A robot joint's output shaft must stay in its bearing when the joint lies loose on the bench, and a grease seal needs a surface to run on at the same place. Heights run outward from the bearing's inner ring, 50 mm in bore and 63.8 mm across. The shaft is 49.98 mm thick, with a thread M50 × 0.75 from 1.9 to 9.5 mm. The seal's lip is made for 55 mm and sits between 0.5 and 5.5 mm. Later the next link's hub is screwed down with its flat underside at 10 mm. A recess in that underside, 2.5 mm deep, takes the shaft's end, which stands at 12.48 mm. The joint turns at up to 15 rpm, to and fro, in grease, for years. With two shoulder joints in each of 100 arms, that makes 200 a year.

One ring does both jobs: a nut whose outside is the seal's track. It is turned from 42CrMo4, and the 55 mm track is hardened and ground, since the lip rubs on the same band all its life.

A thread alone would let the track run out. The first 3 mm of the bore are therefore plain, 50.04 mm, and centre the ring on the shaft. The thread follows for 6 mm, which is eight turns.

Four spanner slots, 3 mm wide and 1 mm deep, are cut across the outer end face, clear of the track. The ring is 10 mm long and ground to suit its bearing, so the hub presses 0.02 mm on it before it seats on the shaft's end, and keeps it from unscrewing.

CAD program (build123d, mm):

```python
"""Seal sleeve 25. A ring nut that holds the output shaft in the bearing's inner ring. Its plain bore centres the track of the output seal; the hub, pressing on it, locks it.
Height 0, the outer face of the bearing's inner ring, lies at z = 35.5 here."""

import math
from types import SimpleNamespace
from build123d import *

SEAT_WALL = 3
JOINT_SIZES = dict(
    shell_d=(129, 106, 94), ring_w=(25, 20, 17), band=(3.5, 3, 2.5),
    lap=(20, 17, 14), socket_t=(12, 10, 10), screw=(4, 3, 3),  # inserts
    body_d=(101, 82, 71), flange_d=(121, 98, 86), mount_pcd=(110, 90, 78), mount_len=(12, 10, 8),  # housings
    cap_pcd=(91, 74, 63), cap_t=(5.5, 4, 5), cap_len=(10, 8, 8), tie_pcd=(93, 76, 65.5), tie_len=(50, 45, 40),
    rim_d=(116, 94, 82), skirt_d=(108, 88, 77), hub_t=(6, 5.5, 4.5), hub_bore=(24, 19, 16), hub_pcd=(37, 29, 23), hub_screw=(5, 4, 3), hub_len=(12, 12, 8),  # output hub
    radial_len=(10, 8, 8), radial_gap=(200, 80, 240), ring_split=(0, 80, 60),  # turn without a radial screw, and of the light ring's split
    dowel_d=(4, 3, 3), dowel_len=(10, 8, 8), dowel_out=(4, 3, 2.5),  # ISO 8734
    seal_d=(63, 52, 42), seal_w=(5, 4, 4), input_seal_d=(50, 37, 32), sleeve_len=(10, 8, 8),  # sealing rings of the slim G series, and the output seal's sleeve
    gear=(25, 20, 17), ratio=(120, 100, 100), gear_torque=(87, 40, 24), teeth_d=(63.5, 50.8, 43.2), cup_len=(22, 21.5, 20),  # strain wave set
    series=("high-torque", "standard", "standard"), rated=(87, 40, 17), peak=(157, 82, 28),  # at the joint: the least of gear, motor and driver
    spline_z=(-2, -2, -4), spline_d=(85, 70, 60), spline_w=(10, 7.5, 6.5), spline_pcd=(75, 62, 54), spline_n=(16, 12, 12), spline_len=(16, 12, 12),
    boss_d=(42, 34, 29), boss_t=(5, 4, 3), boss_pcd=(33.5, 27, 22), boss_n=(8, 8, 6), boss_screw=(4, 3, 3), boss_len=(16, 12, 10),
    clamp_t=(4, 3, 2.5), wave_pcd=(33, 25.5, 20.5), wave_screw=(3, 2.5, 2), wave_len=(12, 10, 8),
    roller_bore=(50, 40, 30), roller_d=(80, 65, 55), roller_w=(13, 10, 10), roller_pcd=(64.3, 52, 42.1), roller=(4.9, 3.8, 3.8),  # output bearing
    journal_d=(40, 30, 25), main_d=(50, 37, 32), main_w=(6, 4, 4), main_no=(6708, 6706, 6705),  # motor bearing
    clip_bore=(39, 29.2, 24.3), clip_wall=(3, 2.2, 1.9), clip_t=(0.8, 0.6, 0.5),  # its retaining ring, of the light single-turn series without lugs
    tube_d=(25, 20, 15), cable_bore=(22, 17, 12), steady_d=(32, 27, 21), steady_no=(6705, 6704, 6702),  # cable tube and its bearings
    stator_d=(85, 70, 50), stack=(13, 10, 8), winding=(5.5, 5, 4), stator_bore=(63, 51, 35), stator_rim=(2.2, 2, 1.6),  # motor
    rotor_bore=(51, 40, 26), motor_torque=(1.4, 0.75, 0.25), motor_amps=(8.2, 5.5, 2.2),
    tail_d=(40, 34, 25), tail_flats=(38, 32, 24), brake_d=(84, 68, 58), brake_w=(16, 13, 12), brake_torque=(1.8, 0.8, 0.3),  # brake
    code_seat_d=(37, 31, 23.5), code_hub_d=(48, 39, 33),  # motor's code ring
    motor_code=((1.5, 64), (1.28, 64), (2, 32)), output_code=((2, 32), (1.5, 32), (1.28, 32)),  # pole width and pole pairs of the master tracks
    link_socket=((14.5, 37, -30), (11, 32, -30), (18, 22, -90)), link_kind=("micro10_flat", "nano8_flat", "nano8"),  # on the driver board: middle of the pins, heading
    tube_socket=((-6, -39.5, 0), (-6.5, -33, 0), (-6.5, -27.5, 0)), tube_kind=("micro10_flat", "nano8_flat", "nano8_flat"),
    motor_socket=((36, 0), (30, 0), (24, 0)), brake_socket=((35, 15.5), (27.5, 12), (23, 10)), led_socket=((22, -26), (16, -21), (10.5, -16.5)),
)
SLEEVE_PITCH, SLEEVE_PILOT, SLEEVE_SLOTS, SLEEVE_SLOT_W, SLEEVE_SLOT_DEPTH = 0.75, 3, 4, 3, 1  # the seal sleeve's fine thread, plain bore and spanner slots
SEAL_W = 4
HUB_PILOT = 2.5
ROTOR_OVERHANG = 2
STANDOFF_LEN = 10
CODE_GAP = 1.4
CODE_RING_T = 4.2
CODE_SEAT = 3.5
SLIP = 0.04
EDGE = 0.5
CLIP_PLAY = 0.1
HUB_NIP = 0.02  # the hub presses this far on the seal sleeve, which is ground to suit its bearing, and then seats on the shaft's end
THREADS = {2: (0.4, 2.4, 3.8, 1.5), 2.5: (0.45, 2.9, 4.5, 2), 3: (0.5, 3.4, 5.5, 2.5), 4: (0.7, 4.5, 7, 3), 5: (0.8, 5.5, 8.5, 4)}
BUTTON_HEADS = {3: (5.7, 1.65, 2), 4: (7.6, 2.2, 2.5)}  # ISO 7380: diameter, height, key
SUNK_BELOW = 0.2


def joint_sizes(column):
    """One column of the table, with the places along the axis that follow from it."""
    j = SimpleNamespace(column=column, **{name: row[column] for name, row in JOINT_SIZES.items()})
    j.end = j.ring_w / 2  # the shells end at +end and -end
    j.seat_d = j.shell_d - 2 * SEAT_WALL
    j.neck_d = j.seat_d + 1.6
    j.mount_z = j.band - j.end
    j.flange_top = -1
    j.radial_z = j.end / 2
    j.rim_top = j.end + 4
    j.boss_z = j.spline_z + j.cup_len
    j.roller_z = j.boss_z + 2.5
    j.roller_top = j.roller_z + j.roller_w
    j.cap_z = j.roller_top + 1
    j.cap_top = j.cap_z + j.cap_t
    j.cap_sink = BUTTON_HEADS[j.screw][1] + SUNK_BELOW
    j.seal_z = j.roller_top + 0.5
    j.hub_z = j.roller_top + j.sleeve_len
    j.hub_top = j.hub_z + j.hub_t
    j.shaft_top = j.hub_z + HUB_PILOT - HUB_NIP
    j.hub_boss_d = j.roller_bore + 6
    j.sleeve_d = j.roller_bore + 5
    j.shaft_pilot_d = j.roller_bore - 1  # the sleeve's thread passes over it
    j.sleeve_thread = (j.roller_top + SLEEVE_PILOT, j.hub_z - SLEEVE_SLOT_DEPTH)
    j.shaft_thread = (j.sleeve_thread[0] - 1.5 * SLEEVE_PITCH, j.hub_z - EDGE)
    j.socket_d = j.body_d + 1  # board, brake and tie screws pass through it freely
    j.spline_back = j.spline_z - j.spline_w
    j.wall_z = j.spline_back - 0.5
    j.main_top = j.wall_z - SEAL_W - 1.5
    j.main_z = j.main_top - j.main_w
    j.clip_groove = (j.main_top, j.main_top + j.clip_t + CLIP_PLAY)
    j.rotor_top = j.main_z - 2
    j.stack_top = j.rotor_top - ROTOR_OVERHANG
    j.stack_z = j.stack_top - j.stack
    j.rotor_z = j.stack_z - ROTOR_OVERHANG
    j.rotor_seat_d = j.rotor_bore - 0.03
    j.winding_d = j.stator_d - 2 * j.stator_rim
    j.back_z = j.stack_z - j.winding - 1.5
    j.brake_back = j.back_z - j.brake_w
    j.board_z = j.brake_back - STANDOFF_LEN
    j.code_z = j.board_z + CODE_GAP  # face of both encoder rings
    j.code_top = j.code_z + CODE_RING_T
    j.tube_seat_d = j.tube_d - 1
    j.shaft_end = j.code_top + 0.3
    j.steady_z = j.shaft_end + CODE_SEAT
    j.flats_top = j.back_z - 1
    j.standoff_pcd = j.brake_d - 6
    j.lead_r = j.body_d / 2 - 3
    # grooves in the motor housing's wall: inner diameter, outer diameter, floor
    j.head_groove = (j.spline_pcd - THREADS[j.screw][2] - 0.8, j.spline_d - 0.2, j.spline_back - j.screw - 0.5)
    j.winding_groove = (j.stator_bore + 1, j.winding_d + 1.2, j.stack_top + j.winding + 1)
    return j


LARGE, MEDIUM, SMALL = (joint_sizes(column) for column in range(3))
DOWN = (Align.CENTER, Align.CENTER, Align.MAX)


def corners(outline):
    """An outline of (diameter, z) or (diameter, z, chamfer) as plain points (radius, z)."""
    plain, points = [(p[0] / 2, p[1]) for p in outline], []
    for k, (here, given) in enumerate(zip(plain, outline)):
        if len(given) == 2:
            points.append(here)
            continue
        for other in (plain[k - 1], plain[(k + 1) % len(plain)]):
            points.append(tuple(a + (b - a) * given[2] / math.dist(here, other) for a, b in zip(here, other)))
    return points


def half_section(outline):
    """The sketch that a turned piece is revolved from."""
    with BuildSketch(Plane.XZ) as sketch:
        with BuildLine():
            Polyline(*corners(outline), close=True)
        make_face()
    return sketch.sketch


def seal_sleeve_outline(j):
    bore, mouth, (low, high) = j.roller_bore + SLIP, j.roller_bore + EDGE, j.sleeve_thread
    return [(bore, j.roller_top, 0.3), (j.sleeve_d, j.roller_top, EDGE), (j.sleeve_d, j.hub_z, 0.1), (mouth, j.hub_z, 0.1),
            (mouth, high), (j.roller_bore, high), (j.roller_bore, low), (bore, low)]


j = LARGE

with BuildPart() as sleeve:
    revolve(half_section(seal_sleeve_outline(j)), Axis.Z)
    with Locations((0, 0, j.hub_z)):
        with PolarLocations(j.sleeve_d / 2, SLEEVE_SLOTS):
            Box(j.sleeve_d / 2, SLEEVE_SLOT_W, SLEEVE_SLOT_DEPTH, align=DOWN, mode=Mode.SUBTRACT)

result = sleeve.part
```
